This part carries the motor, sensor and gears of a model-aircraft servo. Sizes in mm; datum at the centre of the servo's base, X lengthwise, Z up.

- Covers with 0.8 walls meet it at Z 6 (27.7 x 12.7 outside) and 19.1 (27.9 x 12.9). Screws of 1.4 pass at (±12.4, ±4.9). The top cover has a locating hole at (−12.7, 2.9) and a slot at (12.7, −2.9), both for 1.0.
- Motor at X 6.4: 12 across, 10 over flats, top at Z 13.6, nose 3.0, 1.0 peg at (10.7, 0). Its 2.4 pinion reaches Z 15.65 and meshes towards −X.
- Potentiometer at X −6.5: 9 square with 2.0 corner radii, 6 high, same top, rising 1.5 shaft, 1.0 peg at (−9.5, 3).
- Control board, 0.8 thick and 10.5 wide, from X −11.8 to 0.15, notched to 1.85 from the axes of the two screws at its −X end: the case seats its top at Z 3.2.
- Gear pins: 1.2 at X 0.5 from Z 13.95; 1.0 at X 6.9 from Z 16.1. Wheels up to 10.7 across turn on them. Each pin's lowest gear rides on the ceiling of a recess in its own underside: on the 1.2 pin at Z 15.45, the recess 3.1 across and the underside at Z 14.6; on the 1.0 pin at Z 17.1, the recess 5.9 across and the underside at Z 16.45.
- Output gear at X −6.5: bore 3.07 from Z 21.6, side load 101 N at Z 23.15. Its 2.2 wide lug (Z 20.3 to 21.6) must stop at ±90° from −X.
- Fits a 28.5 x 13.5 cut-out. 100,000 a year.

Parts arrive from both sides, so I put one 0.8 mm deck across the case, with a gear room above it and pockets for motor and potentiometer below. The whole is injection moulded in PA6-GF30 and cored from both ends.

The 1.0 mm pin stands almost over the motor pinion. A hood, open towards the first gear, covers the pinion and carries the pin. Both pin sockets are 0.01 mm tight.

The output gear runs on a hollow 3 mm post. Free from the deck, 101 N would act at 8.8 mm and give over 300 MPa. A gusset and a cross wall brace the post to Z 21.3. The lever falls to 1.85 mm and the stress to 77 MPa, which the glass-filled nylon takes at room temperature. The lug stops against the same wall.

Lips at least 0.9 mm high reach inside both covers, and two 1 mm dowels align the top one. The outside is 28 x 13 mm at its widest, 0.25 mm clear of the cut-out on each side.

The model, in FreeCAD:

```python
"""Middle case."""

import FreeCAD as App
import Part
from FreeCAD import Vector
from math import atan2, cos, pi, radians, sin, sqrt, tan

LENGTH = 28.0
WIDTH = 13.0
CORNER = 1.0
DRAFT = 0.5
LOWER_SEAM, UPPER_SEAM = 6.0, 19.1
WALL = 0.8
LEAD_IN = 0.3
ROOM_CORNER = 0.4
LIP_PLAY = 0.1  # a side, at lips and pockets
PLAY = 0.05  # at locating faces
EDGE = 0.1  # lead-ins of the pin sockets, and margin of the hood's boss
SCREW_X, SCREW_Y = 12.4, 4.9
POST_R = 1.6  # round each case screw
SCREW_HOLE = 1.6
DOWEL_X = 12.7
DOWEL_Y = 2.9
DOWEL_D = 1.0
DOWEL_H = 2.8
DOWEL_BOSS_R = 1.1
STAGE_1_CENTRES = 5.9
STAGE_3_CENTRES = 6.4
STAGE_4_CENTRES = 7.0
OUTPUT_X = -6.5
LONG_PIN_X = OUTPUT_X + STAGE_4_CENTRES
SHORT_PIN_X = LONG_PIN_X + STAGE_3_CENTRES
MOTOR_X = LONG_PIN_X + STAGE_1_CENTRES
DECK_TOP, DECK_UNDER = 14.4, 13.6
OUTPUT_Z = 21.6
THRUST_D = 1.9
LONG_PIN_D = 1.2
LONG_PIN_Z = 13.95
SHORT_PIN_D = 1.0
SHORT_PIN_Z = 16.1
PIN_GRIP = 0.01
PIN_BOSS_D = 2.8
PIN_BOSS_TOP = 15.45
HOOD_BOSS_TOP = 17.1
COVER_L, COVER_W = 27.9, 12.9
ROOM_L, ROOM_W = 24.5, 9.5  # gear room
LIP_H, LIP_GAP = 0.9, 4.0
WHEEL_ROOM_R, WHEEL_1_ROOM_R = 5.5, 5.25
HOOD_X, HOOD_D, HOOD_CEILING, HOOD_TOP = 6.6, 4.8, 15.8, 16.9  # over the motor pinion
JOURNAL_D = 3.0
JOURNAL_BORE = 1.6
JOURNAL_TOP = 24.7
GUSSET_T, GUSSET_CREST_T, GUSSET_FOOT_R, GUSSET_CREST_R = 1.0, 0.8, 6.1, 2.5
STOP_T, STOP_SPAN, STOP_BRACE, STOP_TOP = 1.6, 10.8, 3.1, 21.3  # the cross wall that the lug meets
PARTITION, POT_ROOM_END = 1.0, 0.2
POT_RIB_H, POT_RIB_L, POT_RIB_T = 3.0, 1.5, 0.9
BASE_L = 27.7
BASE_W = 12.7
LUG_W = 2.2
LUG_H = 1.3
MOTOR_D = 12.0
MOTOR_FLATS = 10.0
MOTOR_NOSE_D = 3.0
MOTOR_NOSE_PLAY = 0.02
POT_W = 9.0
PEG_D = 1.0
MOTOR_PEG = (4.3, 0)
POT_PEG = (-3.0, 3.0)
BOARD_T = 0.8
BOARD_TO = 0.15
BOARD_Z = 2.4  # underside of the control board
BOARD_TOP = BOARD_Z + BOARD_T
SCREW_PLACES = [(sx * SCREW_X, sy * SCREW_Y) for sx in (-1, 1) for sy in (-1, 1)]
DOWEL_PLACES = [(side * DOWEL_X, -side * DOWEL_Y) for side in (-1, 1)]
UP = Vector(0, 0, 1)


def drawn_in(height):
    """What a drafted wall leans in over that height."""
    return height * tan(radians(DRAFT))


def drafted(corners, z_from, z_to):
    """The anticlockwise polygon at z_from, extruded to z_to with its walls leaning in."""
    lean = drawn_in(z_to - z_from)
    lower = [Vector(x, y, z_from) for x, y in corners]
    upper = []
    for before, corner, after in zip(lower[-1:] + lower[:-1], lower, lower[1:] + lower[:1]):
        n1 = UP.cross(corner - before).normalize()
        n2 = UP.cross(after - corner).normalize()
        upper.append(corner + (n1 + n2) * (lean / (1 + n1.dot(n2))) + Vector(0, 0, z_to - z_from))
    faces = [Part.Face(Part.makePolygon(ring + ring[:1])) for ring in (lower, upper)]
    for i in range(len(lower)):
        a, b, c, d = lower[i - 1], lower[i], upper[i], upper[i - 1]
        faces.append(Part.Face(Part.makePolygon([a, b, c, d, a])))
    return Part.Solid(Part.Shell(faces))


def arc(x, y, r, start, end):
    """Three points of an arc."""
    return [(x + r * cos(a), y + r * sin(a)) for a in (start, (start + end) / 2, end)]


def four_cornered(corner, z):
    """A closed outline from the lines and arcs of its +x +y corner, mirrored to the other three."""
    edges = []
    ends = []
    for sx, sy in ((1, 1), (-1, 1), (-1, -1), (1, -1)):
        pieces = [[Vector(sx * x, sy * y, z) for x, y in piece] for piece in corner]
        if sx * sy < 0:
            pieces = [piece[::-1] for piece in pieces[::-1]]
        if ends:
            edges.append(Part.LineSegment(ends[-1], pieces[0][0]))
        edges += [Part.Arc(*piece) if len(piece) == 3 else Part.LineSegment(*piece) for piece in pieces]
        ends += [pieces[0][0], pieces[-1][-1]]
    edges.append(Part.LineSegment(ends[-1], ends[0]))
    return Part.Wire([edge.toShape() for edge in edges])


def case_outline(length, width, inset, z):
    return four_cornered([arc(length / 2 - CORNER, width / 2 - CORNER, CORNER - inset, 0, pi / 2)], z)


def room_outline(length, width, inset, z):
    """A room of the case, less its four screw posts, with rounded corners."""
    reach = POST_R + ROOM_CORNER
    end_x = length / 2 - ROOM_CORNER
    end_y = SCREW_Y - sqrt(reach ** 2 - (SCREW_X - end_x) ** 2)
    side_y = width / 2 - ROOM_CORNER
    side_x = SCREW_X - sqrt(reach ** 2 - (SCREW_Y - side_y) ** 2)
    a = atan2(SCREW_Y - end_y, SCREW_X - end_x)
    b = atan2(SCREW_Y - side_y, SCREW_X - side_x)
    return four_cornered([
        arc(end_x, end_y, ROOM_CORNER - inset, 0, a),
        arc(SCREW_X, SCREW_Y, POST_R + inset, a + pi, b + pi),
        arc(side_x, side_y, ROOM_CORNER - inset, b, pi / 2),
    ], z)


def lip_outline(length, width, gap, z):
    """The outside of a lip, clear of the four screw posts."""
    r = POST_R + gap
    return four_cornered([
        [(length / 2, SCREW_Y - r), (SCREW_X, SCREW_Y - r)],
        arc(SCREW_X, SCREW_Y, r, 1.5 * pi, pi),
        [(SCREW_X - r, SCREW_Y), (SCREW_X - r, width / 2)],
    ], z)


def block(length, width, height, x, y, z):
    """A box centred on x and y, standing on z."""
    return Part.makeBox(length, width, height, Vector(x - length / 2, y - width / 2, z))


def socket(d, depth, lead_in=LEAD_IN / 2):
    """The room of a flat-bottomed hole with a lead-in, from z = 0 upward."""
    mouth = Part.makeCone(d / 2 + lead_in, d / 2, lead_in)
    return mouth.fuse(Part.makeCylinder(d / 2, depth - lead_in, Vector(0, 0, lead_in)))


def edges_at(shape, z):
    return [e for e in shape.Edges if abs(e.CenterOfMass.z - z) < 1e-3]


height = UPPER_SEAM - LOWER_SEAM
lower_lip_z = LOWER_SEAM - LIP_H
slack = LIP_PLAY + drawn_in(DECK_UNDER - BOARD_TOP)
side_lip_from, side_lip_to = POST_R + LIP_PLAY + PLAY - SCREW_X, BOARD_TO - PARTITION

case = Part.makeLoft([
    case_outline(LENGTH, WIDTH, 0, LOWER_SEAM),
    case_outline(LENGTH, WIDTH, drawn_in(height), UPPER_SEAM),
], True, True)

# lips inside both seams; the two lower side lips run on down and seat the board
upper_lip = Part.Face(lip_outline(COVER_L - 2 * (WALL + LIP_PLAY), COVER_W - 2 * (WALL + LIP_PLAY), LIP_PLAY, UPPER_SEAM))
upper_lip = upper_lip.extrude(Vector(0, 0, LIP_H))
upper_lip = upper_lip.makeChamfer(LEAD_IN, edges_at(upper_lip, UPPER_SEAM + LIP_H))
wheel_gap = STAGE_3_CENTRES + 1.5 * WHEEL_ROOM_R
gaps = [
    block(ROOM_L, ROOM_W, LIP_H, 0, 0, UPPER_SEAM),
    block(wheel_gap, WIDTH, LIP_H, SHORT_PIN_X + WHEEL_ROOM_R - wheel_gap / 2, 0, UPPER_SEAM),
]
for x, y in SCREW_PLACES:
    gaps.append(block(2 * (POST_R + LEAD_IN), 2 * (POST_R + LEAD_IN), LIP_H, x, y, UPPER_SEAM))
for x, y in DOWEL_PLACES:
    gaps.append(block(2 * (DOWEL_BOSS_R + LIP_PLAY), 2 * (DOWEL_BOSS_R + LIP_PLAY), LIP_H, x, y, UPPER_SEAM))
upper_lip = upper_lip.cut(gaps)

lower_lip = Part.Face(lip_outline(BASE_L - 2 * (WALL + LIP_PLAY), BASE_W - 2 * (WALL + LIP_PLAY), LIP_PLAY, lower_lip_z))
lower_lip = lower_lip.extrude(Vector(0, 0, LIP_H))
lower_lip = lower_lip.makeChamfer(LEAD_IN, edges_at(lower_lip, lower_lip_z))
lower_lip = lower_lip.cut([
    block(LENGTH, WIDTH, LIP_H, SCREW_X - POST_R / 4 - LENGTH / 2, 0, lower_lip_z),
    block(WIDTH, LIP_GAP, LIP_H, SCREW_X - POST_R / 4, 0, lower_lip_z),
])

side_lips = block(side_lip_to - side_lip_from, BASE_W - 2 * (WALL + LIP_PLAY), LOWER_SEAM - BOARD_TOP,
                  (side_lip_from + side_lip_to) / 2, 0, BOARD_TOP)
side_lips = side_lips.makeChamfer(LEAD_IN, edges_at(side_lips, BOARD_TOP))
case = case.fuse([upper_lip, lower_lip, side_lips]).removeSplitter()

# gear room
room_h = UPPER_SEAM - DECK_TOP
gear_room = Part.Face(room_outline(ROOM_L, ROOM_W, 0, DECK_TOP)).extrude(Vector(0, 0, room_h))
wheel_rooms = []
for x in (LONG_PIN_X, SHORT_PIN_X):
    wheel_room = Part.makeCylinder(WHEEL_ROOM_R, room_h, Vector(x, 0, DECK_TOP))
    wheel_rooms.append(wheel_room.rotated(Vector(x, 0, 0), UP, 180))
dowel_bosses = []
for x, y in DOWEL_PLACES:
    boss = Part.makeCylinder(DOWEL_D / 2 + LEAD_IN, room_h, Vector(x, y, DECK_TOP))
    dowel_bosses.append(boss.rotated(Vector(x, y, 0), UP, 180 if x < 0 else 0))
gear_room = gear_room.fuse(wheel_rooms).cut(dowel_bosses)
case = case.cut(gear_room)

# dowels
dowels = []
for x, y in DOWEL_PLACES:
    dowel = Part.makeCylinder(DOWEL_D / 2, DOWEL_H, Vector(x, y, UPPER_SEAM))
    dowels.append(dowel.makeChamfer(LEAD_IN / 2, edges_at(dowel, UPPER_SEAM + DOWEL_H)))
case = case.fuse(dowels).removeSplitter()

# motor pocket and potentiometer room
pocket_h = DECK_UNDER - BOARD_TOP
lean = drawn_in(pocket_h)
motor_r = MOTOR_D / 2 + slack
flat_y = MOTOR_FLATS / 2 + slack
motor_room = Part.makeCone(motor_r, motor_r - lean, pocket_h, Vector(MOTOR_X, 0, BOARD_TOP))
motor_room = motor_room.rotated(Vector(MOTOR_X, 0, 0), UP, 90)
motor_room = motor_room.common(drafted([
    (MOTOR_X - MOTOR_D, -flat_y), (MOTOR_X + MOTOR_D, -flat_y),
    (MOTOR_X + MOTOR_D, flat_y), (MOTOR_X - MOTOR_D, flat_y),
], BOARD_TOP, DECK_UNDER))
pot_room = Part.makeLoft([
    room_outline(ROOM_L, POT_W + 2 * slack, 0, BOARD_TOP),
    room_outline(ROOM_L, POT_W + 2 * slack, lean, DECK_UNDER),
], True, True)
pot_room = pot_room.common(drafted([
    (-LENGTH, -WIDTH), (POT_ROOM_END, -WIDTH), (POT_ROOM_END, WIDTH), (-LENGTH, WIDTH),
], BOARD_TOP, DECK_UNDER))
partition_r = MOTOR_D / 2 + PARTITION
pot_room = pot_room.cut(Part.makeCone(partition_r, partition_r + lean, pocket_h, Vector(MOTOR_X, 0, BOARD_TOP)))
case = case.cut(motor_room).cut(pot_room)

ribs = []
for side in (-1, 1):
    x = OUTPUT_X + side * (POT_W / 2 + LIP_PLAY)
    profile = [(x, DECK_UNDER), (x, DECK_UNDER - POT_RIB_H + 2 * LEAD_IN), (x + side * LEAD_IN, DECK_UNDER - POT_RIB_H),
               (x + side * POT_RIB_L, DECK_UNDER - POT_RIB_H), (x + side * POT_RIB_L, DECK_UNDER), (x, DECK_UNDER)]
    rib = Part.Face(Part.makePolygon([Vector(px, -POT_RIB_T / 2, pz) for px, pz in profile]))
    ribs.append(rib.extrude(Vector(0, POT_RIB_T, 0)))
case = case.fuse(ribs).removeSplitter()
for axis_x, (x, y) in ((MOTOR_X, MOTOR_PEG), (OUTPUT_X, POT_PEG)):
    case = case.cut(socket(PEG_D + PLAY, DECK_TOP - DECK_UNDER).translated(Vector(axis_x + x, y, DECK_UNDER)))

# post and journal of the output gear, braced by a gusset and by the cross wall that stops the lug
post = Part.makeCone(JOURNAL_D / 2 + drawn_in(OUTPUT_Z - DECK_TOP), JOURNAL_D / 2, OUTPUT_Z - DECK_TOP,
                     Vector(OUTPUT_X, 0, DECK_TOP))
journal = Part.makeCylinder(JOURNAL_D / 2, JOURNAL_TOP - OUTPUT_Z, Vector(OUTPUT_X, 0, OUTPUT_Z))
journal = journal.makeChamfer(LEAD_IN / 2, edges_at(journal, JOURNAL_TOP))
case = case.fuse(post.fuse(journal))

sections = []
for z, reach, thickness in ((DECK_TOP, GUSSET_FOOT_R, GUSSET_T), (STOP_TOP, GUSSET_CREST_R, GUSSET_CREST_T)):
    sections.append(Part.makePolygon([
        Vector(OUTPUT_X - reach, -thickness / 2, z),
        Vector(OUTPUT_X, -thickness / 2, z),
        Vector(OUTPUT_X, thickness / 2, z),
        Vector(OUTPUT_X - reach, thickness / 2, z),
        Vector(OUTPUT_X - reach, -thickness / 2, z),
    ]))
case = case.fuse(Part.makeLoft(sections, True, True))

face = OUTPUT_X + LUG_W / 2 - drawn_in(OUTPUT_Z - LUG_H - DECK_TOP)
stops = drafted([
    (face, -STOP_SPAN / 2), (face + STOP_T, -STOP_SPAN / 2), (face + STOP_T, STOP_SPAN / 2), (face, STOP_SPAN / 2),
    (face, STOP_BRACE), (OUTPUT_X, JOURNAL_D / 3), (OUTPUT_X, -JOURNAL_D / 3), (face, -STOP_BRACE),
], DECK_TOP, STOP_TOP)
stops = stops.cut(Part.makeCone(WHEEL_ROOM_R + PLAY, WHEEL_ROOM_R + PLAY + drawn_in(STOP_TOP - DECK_TOP),
                                STOP_TOP - DECK_TOP, Vector(LONG_PIN_X, 0, DECK_TOP)))
case = case.fuse(stops).removeSplitter()

bore_at = Vector(OUTPUT_X, 0, DECK_UNDER)
case = case.cut(Part.makeCone(JOURNAL_BORE / 2 + drawn_in(JOURNAL_TOP - DECK_UNDER), JOURNAL_BORE / 2,
                              JOURNAL_TOP - DECK_UNDER, bore_at))
case = case.cut(Part.makeCone(JOURNAL_BORE / 2 + 2 * LEAD_IN, JOURNAL_BORE / 2, 2 * LEAD_IN, bore_at))

# hood over the motor pinion, open toward the first gear
hood_h = HOOD_TOP - DECK_TOP
hood = Part.makeCone(HOOD_D / 2, HOOD_D / 2 - drawn_in(hood_h), hood_h, Vector(HOOD_X, 0, DECK_TOP))
hood = hood.rotated(Vector(HOOD_X, 0, 0), UP, 180)
wheel_1_room = Part.makeCone(WHEEL_1_ROOM_R, WHEEL_1_ROOM_R + drawn_in(hood_h), hood_h, Vector(LONG_PIN_X, 0, DECK_TOP))
hood = hood.cut(wheel_1_room.rotated(Vector(LONG_PIN_X, 0, 0), UP, 180))
case = case.fuse(hood).removeSplitter()
case = case.cut(socket(MOTOR_NOSE_D + MOTOR_NOSE_PLAY, HOOD_CEILING - DECK_UNDER).translated(Vector(MOTOR_X, 0, DECK_UNDER)))

# bosses and sockets of the two pins
case = case.fuse([
    Part.makeCylinder(THRUST_D / 2 + EDGE, HOOD_BOSS_TOP - HOOD_TOP, Vector(SHORT_PIN_X, 0, HOOD_TOP)),
    Part.makeCylinder(PIN_BOSS_D / 2, PIN_BOSS_TOP - DECK_TOP, Vector(LONG_PIN_X, 0, DECK_TOP)),
]).removeSplitter()
for x, d, top, floor in ((LONG_PIN_X, LONG_PIN_D, PIN_BOSS_TOP, LONG_PIN_Z), (SHORT_PIN_X, SHORT_PIN_D, HOOD_BOSS_TOP, SHORT_PIN_Z)):
    pin_socket = socket(d - PIN_GRIP, top - floor, EDGE).rotated(Vector(0, 0, 0), Vector(1, 0, 0), 180)
    case = case.cut(pin_socket.translated(Vector(x, 0, top)))

# screw holes, cored from both ends
wide = SCREW_HOLE / 2 + drawn_in(height / 2)
for x, y in SCREW_PLACES:
    case = case.cut(Part.makeCone(SCREW_HOLE / 2, wide, height / 2, Vector(x, y, LOWER_SEAM + height / 2)))
    case = case.cut(Part.makeCone(wide, SCREW_HOLE / 2, height / 2, Vector(x, y, LOWER_SEAM)))

result = case.removeSplitter()
Part.show(result)
```
